- Raises a motor's power socket above the housing and makes room for its leads.
- Datum: centre of the joint on the housing's flat top; x across, y rearward, z up.
- Housing: four M3 threads in a 27 mm square. The leads come up through a slot 19 (x) by 10 (y), centred at y 11.5. An earth screw at x 9.5, y -2.5 stands up to z 6.9.
- Socket: flange 35 square with holes on the same 27 mm square; body 25 across reaching 5 below the flange, then a grommet 20 across for 3 more. Six leads hang from it.
- Both joints have a gasket that works at 0.8 mm thick. The pedestal must be earthed to the housing.
- Socket's seat at most 35 above the flat.
- Hosing, about 100 °C. 10,000 pieces a year.

A hollow box with thick corners does the job: the long screws pass through the corners, and the leads use the rest. It is die-cast in A380 with 2.2 mm walls and 2° of draft, then faced on its feet and top and drilled.

The room inside is a cross, 33.1 mm long and 20.4 mm wide in each arm. One arm just takes in the slot, which needs 19 mm of width and reaches 16.5 mm from the centre. The foot is 37.5 mm square, and the draft leaves 36.1 mm at the top for the 35 mm flange.

At 20 mm high, with both gaskets, the grommet ends 13.6 mm above the flat. That leaves 6.7 mm over the earth screw for the leads to turn.

Four feet, 5.8 mm across and 0.8 mm high, stand on the housing round the screws. They set the lower gasket's squeeze, so tightening cannot crush the rubber, and carry the earth connection if paint is kept off the contact.

The model, in FreeCAD:

```python
"""Pedestal. Here z = 0 is the underside of its walls, 0.8 above the housing's flat; the feet reach down to the flat at z = -0.8."""

import math

import FreeCAD as App
import Part
from FreeCAD import Vector

CLEAR = {3: 3.4, 4: 4.5}
STOCK = 0.5
FRAME = 100
GASKET_GAP = 0.8
PEDESTAL_W = 37.5
PEDESTAL_H = 20
PEDESTAL_R = 4
PEDESTAL_DRAFT = 2
PEDESTAL_WALL = 2.2
POWER_SCREWS = 27
POWER_REAR_D = 25
PEDESTAL_ARM = 20.4
FOOT_D = 5.8


def square(pitch):
    return [(x * pitch / 2, y * pitch / 2) for x, y in ((1, 1), (-1, 1), (-1, -1), (1, -1))]


def rounded_outline(corners, z):
    """A closed wire through square corners, each given as x, y and its radius."""
    points = [Vector(x, y, z) for x, y, r in corners]
    arcs = []
    for i, p in enumerate(points):
        r = corners[i][2]
        back = (points[i - 1] - p).normalize()
        ahead = (points[(i + 1) % len(points)] - p).normalize()
        middle = p + (back + ahead) * (r * (1 - math.sqrt(0.5)))
        arcs.append(Part.Arc(p + back * r, middle, p + ahead * r).toShape())
    edges = []
    for i, arc in enumerate(arcs):
        start = arcs[i - 1].valueAt(arcs[i - 1].LastParameter)
        end = arc.valueAt(arc.FirstParameter)
        edges += [Part.LineSegment(start, end).toShape(), arc]
    return Part.Wire(edges)


def drafted(outline, height, angle):
    """Raises an outline from z = 0, its walls leaning in by the draft angle."""
    lean = height * math.tan(math.radians(angle))
    return Part.makeLoft([outline(0, 0), outline(height, lean)], True, True)


def rounded_square(z, lean):
    corners = [(x, y, PEDESTAL_R - lean) for x, y in square(PEDESTAL_W - 2 * lean)]
    return rounded_outline(corners, z)


def cross(z, lean):
    """A square room whose corners are left standing for screws."""
    radius = 2.5
    w = PEDESTAL_W / 2 - PEDESTAL_WALL - lean
    a = PEDESTAL_ARM / 2 - lean
    quarter = [(w, a, radius - lean), (a, a, radius + lean), (a, w, radius - lean)]
    corners = []
    for _ in range(4):
        corners += quarter
        quarter = [(-y, x, r) for x, y, r in quarter]
    return rounded_outline(corners, z)


def pedestal_room():
    """What the die's core forms"""
    top = PEDESTAL_H - PEDESTAL_WALL
    room = drafted(cross, top, PEDESTAL_DRAFT)
    room = room.makeFillet(0.8, [e for e in room.Edges if e.CenterOfMass.z > top - 0.01])
    radius = (POWER_REAR_D + 1) / 2
    height = PEDESTAL_WALL + STOCK
    opening = Part.makeCone(radius, radius - height * math.tan(math.radians(4)), height, Vector(0, 0, top))
    return room.fuse(opening)


def pedestal_casting():
    casting = drafted(rounded_square, PEDESTAL_H + STOCK, PEDESTAL_DRAFT)
    casting = casting.cut(pedestal_room())
    height = GASKET_GAP + STOCK
    # feet that earth it on the housing and set the gasket's squeeze
    feet = [Part.makeCone(FOOT_D / 2 - 0.1, FOOT_D / 2, height, Vector(x, y, -height)) for x, y in square(POWER_SCREWS)]
    return casting.multiFuse(feet).removeSplitter()


pedestal = pedestal_casting()
pedestal = pedestal.common(Part.makeBox(FRAME, FRAME, PEDESTAL_H + GASKET_GAP, Vector(-FRAME / 2, -FRAME / 2, -GASKET_GAP)))
for x, y in square(POWER_SCREWS):
    pedestal = pedestal.cut(Part.makeCylinder(CLEAR[3] / 2, PEDESTAL_H + 10, Vector(x, y, -5)))

result = pedestal.removeSplitter()
Part.show(result)
```
